- Tilting wrist of a robot, between two prongs 69 mm apart whose root lies 62 mm from the tilt axis. It joins the tilt drive to the tool's turning drive.
- Datum: where the two axes cross; y left along the tilt axis, tool toward −z.
- Right: tilt reducer's output, 38 mm across, face at y −21, six M3 threads on 26 mm. Its fixed body, 49 mm across, reaches in to y −24.
- Left: journal with a 33 mm pilot, 4 mm long; flange 46.5 mm against y 26, four M3 on 40 mm.
- Below: square reducer, 64 mm, face at z −46, four M4 on a 53 mm square, pilot 36 × 15 mm, then a 22 mm neck to z −21.
- Two mitre gears, 21.4 mm across, mesh round the datum in grease.
- Zero setting: a flat key, 5 mm wide, lines the wrist up with the left prong for the tilt (J5), at x 14 with its foot at z 31, and with the tool flange for the turn (J6), at y 0 with its inner face at x −30.
- Loads: 26 N m peak tilt torque, 8.4 N m from the payload.
- Coolant mist; 500 a year.

Three bores must meet at one point, or the mitre gears run badly. The part is only 78 × 85 × 66 mm, so I mill it from a sawn 6061-T6 block in five set-ups. A casting would need a pattern and the same machining.

The barrel has a radius of 39 mm, which leaves 23 mm to the root. At 66 mm wide it has 1.5 mm of air at each prong. Below, it runs into a nose 70 mm wide, which covers the square reducer.

From the left, a 33 mm bore makes the gear room and centres the journal. It stops 5 mm short of the tilt reducer's face. Six M3 pass through that web from inside; at 3 kN each they hold 6 × 3 × 0.15 × 13 mm = 35 N m, against 26.

The 36 mm bore below centres the other reducer. Two plugged M4 holes let grease in and out. Paint keeps the mist off the outside. The seats of both reducers and the journal stay bare and are bedded in flange sealant, which keeps mist out and grease in. The two key slots stay bare too: they are cut 5 mm wide, and with paint on their flanks the key wouldn't enter.

CAD program (build123d, mm):

```python
"""Wrist housing."""

import math
from collections import namedtuple
from build123d import *

X, Y, Z = Vector(1, 0, 0), Vector(0, 1, 0), Vector(0, 0, 1)
UP, DOWN = (Align.CENTER, Align.CENTER, Align.MIN), (Align.CENTER, Align.CENTER, Align.MAX)
BOTH = (1, -1)
STOCK = 2.5  # on cast faces that are machined
EDGE_BREAK = 0.4  # chamfer round a machined face that a hand meets
LEAD_IN = 0.5
PLAY = 0.02
CLEARANCE = {3: 3.4, 4: 4.5, 5: 5.5, 6: 6.6, 8: 9, 10: 11}
PITCH = {3: 0.5, 4: 0.7, 5: 0.8, 6: 1, 8: 1.25, 10: 1, 16: 1.5}  # M10 and M16 are the fine threads of fittings
DOWEL_D = 5
DOWEL_SLOT = (DOWEL_D + 0.6, DOWEL_D + PLAY)  # for a dowel that only clocks; it points at the pilot or dowel that centres
ZERO_KEY = 5
ZERO_SLOT = 6
J6_SLOT = 12
J5_KEY = (14, 31)
J6_KEY_X = -30
PILOT = 2
J5_BODY = 49
J5_FACE = 21
J5_OUT_D = 38
J5_OUT_PCD = 26
J6_SCREWS = 53
J6_PILOT_D = 36
J6_PILOT = 15
J6_NECK = 22
J5_SEAT = -42
WRIST_R, WRIST_HALF, NOSE_HALF, NOSE_L = 39, 33, 35, 46
WRIST_BORE = 33
WRIST_WEB = 5
J5_JOURNAL_Y = 26
J5_JOURNAL_D = 46.5
J5_JOURNAL_PCD = 40
WRIST_PLUGS = [(WRIST_R - 2, 0, 0), (NOSE_HALF - 2, 7, -40)]  # grease in and out


def seat(point, out, along=None):
    """The place at a point with its z along out."""
    out = out.normalized()
    along = along or (Y if abs(out.X) > 0.9 else X)
    return Plane(point, along - out * along.dot(out), out).location


def side(y):
    """The plane at y on which a link's side view is drawn."""
    return Plane.XZ.offset(-y)


def spots(place, points):
    return [(place * Pos(*p)).position for p in points]


def circle(pcd, count, start=0):
    turns = [math.radians(start + 360 * k / count) for k in range(count)]
    return [(pcd / 2 * math.cos(t), pcd / 2 * math.sin(t)) for t in turns]


def ring(point, out, pcd, count, start=0):
    return spots(seat(point, out), circle(pcd, count, start))


def corners(size, at=(0, 0)):
    return [(at[0] + u * size[0] / 2, at[1] + v * size[1] / 2) for u, v in ((1, 1), (-1, 1), (-1, -1), (1, -1))]


def shifted(points, by):
    return [Vector(p) + by for p in points]


def rounded(width, height, radius, at=(0, 0)):
    with BuildSketch() as outline, Locations(at):
        RectangleRounded(width, height, radius)
    return outline.face()


Facing = namedtuple("Facing", "name at out width height stock", defaults=[STOCK])
Bore = namedtuple("Bore", "name at out d depth fit cored", defaults=[False, 0])
Pocket = namedtuple("Pocket", "name at out width height radius depth")
Drill = namedtuple("Drill", "name points out d depth")
Spot = namedtuple("Spot", "name points out d depth")
Ream = namedtuple("Ream", "name points out d depth")
Tap = namedtuple("Tap", "name points out d depth through", defaults=[False])
DowelSlot = namedtuple("DowelSlot", "name at out depth")  # it points at the piece's z axis
Break = namedtuple("Break", "name at out")  # the outer edge of that face
Sink = namedtuple("Sink", "name points out d")  # a hole's mouth, broken to d with the point of a larger drill
DRILL_POINT, SINK_POINT, SINK_DRILL = 140, 118, 15


def drilled(cut):
    """Diameter and full depth of the drill under a hole, thread or reamed seat."""
    if isinstance(cut, Tap):
        return round(cut.d - PITCH[cut.d], 1), cut.depth + (-1 if cut.through else 2) * PITCH[cut.d]
    return (round(cut.d - 0.2, 1), cut.depth + 1) if isinstance(cut, Ream) else (cut.d, cut.depth)


def zero_slot(floor, out, opens):
    """A slot for the setting key, milled from a face and open toward the rim."""
    size = (12, ZERO_KEY) if abs(Plane(seat(floor, out)).x_dir.dot(opens)) > 0.5 else (ZERO_KEY, 12)
    return Pocket("zero slot", Vector(floor) + opens * 6, out, *size, 2.1, ZERO_SLOT)


def j6_slot(rim, low, high):
    """A slot for the setting key along J6, milled from behind so that its flanks are flat down to its floor."""
    return Pocket("zero slot", (-rim, 0, (low + high) / 2), -X, ZERO_KEY, high - low, 2.1, rim + J6_KEY_X)


def cutter(cut):
    """What one feature takes away: a facing above z = 0, the others below."""
    with BuildPart() as tool:
        if isinstance(cut, Facing):
            Box(cut.width, cut.height, cut.stock + 2, align=UP)
        elif isinstance(cut, Pocket):
            extrude(rounded(cut.width, cut.height, cut.radius), -cut.depth)
        elif isinstance(cut, Sink):
            rise = 1 / math.tan(math.radians(SINK_POINT / 2))
            with Locations((0, 0, -rise * cut.d / 2)):
                Cone(0, SINK_DRILL / 2, rise * SINK_DRILL / 2, align=UP)
        else:
            Cylinder(cut.d / 2, cut.depth, align=DOWN)
        if isinstance(cut, Bore) and cut.fit:
            Cone(cut.d / 2, cut.d / 2 + LEAD_IN, LEAD_IN, align=DOWN)
        if isinstance(cut, (Drill, Ream, Tap)):
            d, depth = drilled(cut)
            Cylinder(d / 2, depth, align=DOWN)
            with Locations((0, 0, -depth)):
                Cone(0, d / 2, d / 2 / math.tan(math.radians(DRILL_POINT / 2)), align=DOWN)
    return tool.part


def dowel_slots(points, out, depth):
    """Cuts slots that point at the z axis from the part that is being built."""
    with BuildSketch(*[Plane(p, (p.X, p.Y, 0), out) for p in points], mode=Mode.PRIVATE) as slots:
        SlotOverall(*DOWEL_SLOT)
    extrude(slots.sketch, depth, dir=-out, mode=Mode.SUBTRACT)


def rims_of(skin, cut):
    """The outer edges of the flat faces at a feature's level."""
    return [face.outer_wire() for face in skin.filter_by(Axis(cut.at, cut.out)) if abs((face.center() - cut.at).dot(cut.out)) < 0.01]


def machine(cuts):
    """Cuts a list of features from the part that is being built."""
    for cut in cuts:
        if isinstance(cut, Break):
            chamfer([edge for rim in rims_of(faces(), cut) for edge in rim.edges()], EDGE_BREAK)
        elif isinstance(cut, DowelSlot):
            dowel_slots([cut.at], cut.out, cut.depth)
        else:
            tool = cutter(cut)
            with Locations(*[seat(p, cut.out) for p in (cut.points if hasattr(cut, "points") else [cut.at])]):
                add(tool, mode=Mode.SUBTRACT)


J5_FACE_Y = J5_SEAT + J5_FACE
J5_OUTPUT_AT = ring((0, J5_FACE_Y, 0), Y, J5_OUT_PCD, 6)
J5_JOURNAL_AT = ring((0, J5_JOURNAL_Y, 0), Y, J5_JOURNAL_PCD, 4, 45)
J6_GEAR_AT = spots(Pos(0, 0, -NOSE_L), corners((J6_SCREWS, J6_SCREWS)))
WRIST_CUTS = [
    *[Break("side", Y * s * WRIST_HALF, Y * s) for s in BOTH],
    Bore("room for the journal's flange", (0, WRIST_HALF, 0), Y, J5_JOURNAL_D + 1.5, WRIST_HALF - J5_JOURNAL_Y),
    Bore("mitre room", (0, J5_JOURNAL_Y, 0), Y, WRIST_BORE, J5_JOURNAL_Y - J5_FACE_Y - WRIST_WEB, True),
    Tap("journal screws", J5_JOURNAL_AT, Y, 3, 7),
    zero_slot((J5_KEY[0], WRIST_HALF, J5_KEY[1]), Y, Z),
    Bore("room for the J5 gear", (0, -WRIST_HALF, 0), -Y, J5_BODY + 3, WRIST_HALF + J5_FACE_Y - PILOT),
    Bore("J5 output seat", (0, J5_FACE_Y - PILOT, 0), -Y, J5_OUT_D, PILOT, True),
    Drill("J5 output screws", J5_OUTPUT_AT, -Y, CLEARANCE[3], WRIST_WEB + 1),
    Bore("J6 gear seat", (0, 0, -NOSE_L), -Z, J6_PILOT_D, J6_PILOT + 1, True),
    Pocket("grease way past the J6 pilot", (J6_PILOT_D / 2 - 3, WRIST_PLUGS[1][1], -NOSE_L), -Z, 12, 9, 3.5, J6_PILOT + 3),
    Spot("way for the mitre gear", [(0, 0, J6_PILOT + 1 - NOSE_L)], -Z, J6_NECK + 2, 20),
    Tap("J6 gear screws", J6_GEAR_AT, -Z, 4, 8.5),
    j6_slot(NOSE_HALF, -NOSE_L - ZERO_KEY, J6_SLOT - NOSE_L),
    Spot("grease plug seats", shifted(WRIST_PLUGS, X * 2.5), X, 9, 2.5),
    Tap("grease plugs", WRIST_PLUGS, X, 4, 8),
    Drill("grease ways", WRIST_PLUGS, X, 3.3, 22),
]


def wrist_outline():
    with BuildSketch() as outline:
        Circle(WRIST_R)
        Rectangle(2 * NOSE_HALF, NOSE_L, align=(Align.CENTER, Align.MAX))
        fillet(outline.vertices().filter_by_position(Axis.Y, 1 - NOSE_L, -1), 12)
        chamfer(outline.vertices().group_by(Axis.Y)[0], EDGE_BREAK)
    return outline.face()


with BuildPart() as housing:
    extrude(side(0) * wrist_outline(), WRIST_HALF, both=True)
    machine(WRIST_CUTS)

result = housing.part
```
